This piece joins a robot's forearm tube to its cast elbow. z = 0 is the mouth of the elbow's socket, with z along the forearm.

- Elbow socket: Ø65 H7, running back to z = −35. Near the mouth its wall has holes for eight M3 countersunk screws at z = −4.75, from 22.5° in steps of 45°, and a slot for a Ø3 pin at 0°, z = −3.
- Forearm tube: Ø74 outside, starting at z = 1.5, bored Ø70.6 for 26 mm.
- Load: the elbow drive's peak of 200 N m, bending the forearm, reversing in use.
- Leads with their plugs pass through the middle; leave at least Ø45.
- The pin sets the forearm's angle, so the piece can go in one way only.
- 400 a year. The joint to the elbow need not come apart again.

Bending of 200 N m would put 2 × 200 / (8 × 0.0325) = 1.5 kN on the worst M3, back and forth. So glue carries the load and the screws hold the piece while it cures.

A lap of Ø64.8 × 25 fills the deep part of the socket with 0.1 mm of epoxy all round. Its peak shear is 4 × 200,000 / (π × 64.8² × 25) = 2.4 MPa. Behind it a Ø64.98 land fits the socket closely: it centres the piece and drives the epoxy along the gap as it goes in.

On the tube's side a second lap, Ø70.4 × 25, sees 2.1 MPa. A 1.5 mm collar, Ø74, separates tube and elbow.

The piece is turned from thick 6061-T6 tube. Both laps have 2.7 mm walls. The land's wall is 6.5 mm, to give the M3 threads and the pin enough depth, and leaves a Ø52 passage.

The part in CadQuery (millimetres):

```python
"""Forearm root. The elbow's 200 N m are too much for a wrist-size ring of screws, so a lap carries them: 2.4 MPa in 0.1 of epoxy, on blasted faces.
The lap goes in first; the land behind it centres it, and drives the epoxy into the gap."""

import cadquery as cq

TUBE_BOND = 0.2
EDGE = 0.5  # lead-in chamfer


class Joint:
    """Sizes that both modules share. z runs from the output to the cap, x along the branch."""
    ring_n, ring_turn = 8, 22.5  # screws between modules

    def __init__(self):
        self.spigot_d = self.socket_d - self.socket_fit


class Small(Joint):
    """Axes 4 to 6."""
    band_w, socket_d = 9.5, 65
    socket_fit = 0.02  # H7/h6
    ring_m, key_d = 3, 3


S = Small()
FORE_D, FORE_COLLAR = 74, 1.5
FORE_WALL = 2
LAP, SPIGOT_WALL, LAP_WALL, LAP_STOCK = 25, 6.5, 2.7, 0.6  # bonded ends of the tubes, which are bored for them


def steps(z, *runs):
    """Corner points (radius, z) of a stepped diameter that starts at z; each run is (diameter, where it ends)."""
    points = []
    for d, end in runs:
        points += [(d / 2, z), (d / 2, end)]
        z = end
    return points


def radial_hole(r, z, d, depth):
    """A cutter along x that enters at radius r and passes through a wall."""
    return cq.Workplane("YZ", origin=(r + 0.5, 0, z)).circle(d / 2).extrude(-(depth + 1))


FORE_LAP_D = FORE_D - 2 * FORE_WALL + LAP_STOCK - TUBE_BOND
FORE_TOP = FORE_COLLAR + LAP
ROOT_LAP_D, ROOT_END = S.socket_d - TUBE_BOND, -S.band_w - LAP

outside = steps(ROOT_END, (ROOT_LAP_D, -S.band_w)) + steps(
    1 - S.band_w, (S.spigot_d, 0), (FORE_D, FORE_COLLAR), (FORE_LAP_D, FORE_TOP)
)
inside = steps(
    ROOT_END,
    (ROOT_LAP_D - 2 * LAP_WALL, EDGE - S.band_w),
    (S.socket_d - 2 * SPIGOT_WALL, 2),
    (FORE_LAP_D - 2 * LAP_WALL, FORE_TOP),
)

part = (
    cq.Workplane("XZ")
    .polyline(outside + inside[::-1])
    .close()
    .revolve(360, (0, 0, 0), (0, 1, 0))
)

# both ends, the narrowest bore and the collar
part = part.faces("<Z or >Z").edges().chamfer(0.4)
part = part.edges(cq.selectors.RadiusNthSelector(0)).chamfer(0.4)
part = part.edges(cq.selectors.RadiusNthSelector(-1)).chamfer(0.4)

# the ring of radial screws
screw = radial_hole(S.spigot_d / 2, -S.band_w / 2, S.ring_m, SPIGOT_WALL)
for k in range(S.ring_n):
    part = part.cut(screw.rotate((0, 0, 0), (0, 0, 1), S.ring_turn + 360 * k / S.ring_n))

# the key's reamed hole
part = part.cut(radial_hole(S.socket_d / 2, -S.key_d, S.key_d - 0.02, SPIGOT_WALL))

result = part
```
